Over the robot's doors sits a depth camera that looks down at the guest, behind a plastic brow panel. One part should hold both, so that the camera stays lined up with its window.

Datum: the plane of four M4 post tops at (±22, 15) and (±22, 46); y points forward, z up.

- Camera: 90 wide, 25 high, 25 deep, 75 g. The middle of its face is at y 189, z 23, tilted 20 degrees down. Two M3 threads in its back, 45 apart, on its middle line.
- Brow panel: two bosses for 3.5 mm screws at x ±58, z 20. Their ends face rearward at y 182.
- A screen lies above, from z 64.

A hand may push the panel straight back with 140 N. Indoor use; 800 a year.

The camera's aim and the panel's seat have to come from the same piece, so I cut and fold them from one 2 mm S235 sheet, powder-coated. A laser and a press brake do it without tools at 800 a year.

The plate lies on the four posts and runs forward. In the middle a 60 mm wide flange is folded up and leans 20 degrees forward; the camera's back screws flat against it, which sets the tilt. Its top stays near z 41, clear of the screen.

Two arms pass beside the camera's flange and end in upright tabs, 14 mm wide, against the bosses. Gaps between arms and flange let each be folded alone.

A 140 N push puts 70 N on each tab, 18 mm above the plate: 1.26 N m on 14 x 2 mm is 135 MPa. S235 stands that without a permanent bend.

The part in CadQuery (millimetres):

```python
"""Brow bracket."""

import math
import cadquery as cq

CLEAR = {3: 3.4, 3.5: 3.9, 4: 4.5, 4.2: 4.6, 6: 6.6}
SHEET = 4
LIGHT_SHEET = 2
CAMERA, CAMERA_HOLES = (90, 25, 25), 45
CAMERAS = {"brow": (189, 1046, 20)}  # each lens: how far out, its height, its tilt toward the floor
CAMERA_BRACKET_W = 60
DECKS = ((403, 0), (989, -50))  # underside of tower deck and top deck, and how far their door gear lies forward
STANDOFF_L = 30
BROW_EDGE, BROW_TAB_W = ((32, 6, 6), (32, 70, 20), (65, 130, 20), (65, 174), (46, 174), (46, 145, 4), (30, 145)), 14
BROW_POSTS, BROW_FACE, BROW_SCREWS = ((22, 46), (22, 15)), 182, (58, 1043)
SIDES = (1, -1)
TOP_DECK = DECKS[1][0]
BROW_PLATE = TOP_DECK + SHEET + STANDOFF_L


def both(points):
    """Each point and its mirror image across the middle plane."""
    return [(s * p[0], *p[1:]) for p in points for s in SIDES]


def closed(half):
    """A whole outline from its right half."""
    return [*half, *[(-p[0], *p[1:]) for p in reversed(half)]]


def sheet(half, t):
    """A flat sheet from the right half of its corners (u, v) or (u, v, radius)."""
    body = cq.Workplane("XY").polyline(closed([p[:2] for p in half])).close().extrude(t)
    for u, v, *r in half:
        if r:
            corners = body.edges("|Z").filter(
                lambda e: math.hypot(abs(e.Center().x) - u, e.Center().y - v) < 0.01
            )
            body = corners.fillet(r[0])
    return body


def turned(point, angle):
    """A point turned about the origin."""
    u, v = point
    c, s = math.cos(math.radians(angle)), math.sin(math.radians(angle))
    return u * c - v * s, u * s + v * c


def fold(corner, width, height, t, holes, d, neck=10, r=5, lean=0):
    """A flange bent up at a radius of one thickness, square or leaning outward. Its outer faces meet at corner; the tip's corners have radius r.
    Its holes are given across and up the flange from corner."""
    leg = 2 * t * math.tan(math.radians(45 - lean / 2))
    flange = (
        cq.Workplane("YZ", origin=corner)
        .moveTo(-neck - 2 * t, 0)
        .lineTo(-leg, 0)
        .tangentArcPoint(turned((0, leg), -lean), relative=False)
        .lineTo(*turned((0, height), -lean))
        .lineTo(*turned((-t, height), -lean))
        .lineTo(*turned((-t, leg), -lean))
        .tangentArcPoint((-leg, t), relative=False)
        .lineTo(-neck - 2 * t, t)
        .close()
        .extrude(width / 2, both=True)
    )
    angle = math.radians(lean)
    plane = cq.Plane(origin=corner, xDir=(1, 0, 0), normal=(0, -math.cos(angle), math.sin(angle)))
    flange = (
        flange.faces(cq.selectors.DirectionMinMaxSelector(plane.yDir))
        .edges(cq.selectors.ParallelDirSelector(plane.zDir))
        .fillet(r)
    )
    return flange.cut(cq.Workplane(plane).pushPoints(holes).circle(d / 2).extrude(6, both=True))


def camera_heel(name):
    """Where the plane of a camera's back meets the floor of its bracket: how far out that is, and how far below its screws along that plane."""
    out, z, tilt = CAMERAS[name]
    angle = math.radians(tilt)
    slant = (z + CAMERA[1] * math.sin(angle) - BROW_PLATE) / math.cos(angle)
    return out - CAMERA[1] * math.cos(angle) - slant * math.sin(angle), slant


def camera_flange(name):
    """The flange that a camera's back is screwed to."""
    y, slant = camera_heel(name)
    holes = both([(CAMERA_HOLES / 2, slant)])
    return fold((0, y, 0), CAMERA_BRACKET_W, slant + 10, LIGHT_SHEET, holes, CLEAR[3], lean=CAMERAS[name][2])


x, z = BROW_SCREWS
rise = z - BROW_PLATE
bracket = sheet(BROW_EDGE, LIGHT_SHEET)
bracket = bracket.cut(
    cq.Workplane("XY").pushPoints(both(BROW_POSTS)).circle(CLEAR[4] / 2).extrude(6, both=True)
)
for side in SIDES:
    bracket = bracket.union(
        fold((side * x, BROW_FACE, 0), BROW_TAB_W, rise + BROW_TAB_W / 2, LIGHT_SHEET, [(0, rise)], CLEAR[3.5])
    )
bracket = bracket.union(camera_flange("brow"))

result = bracket
```
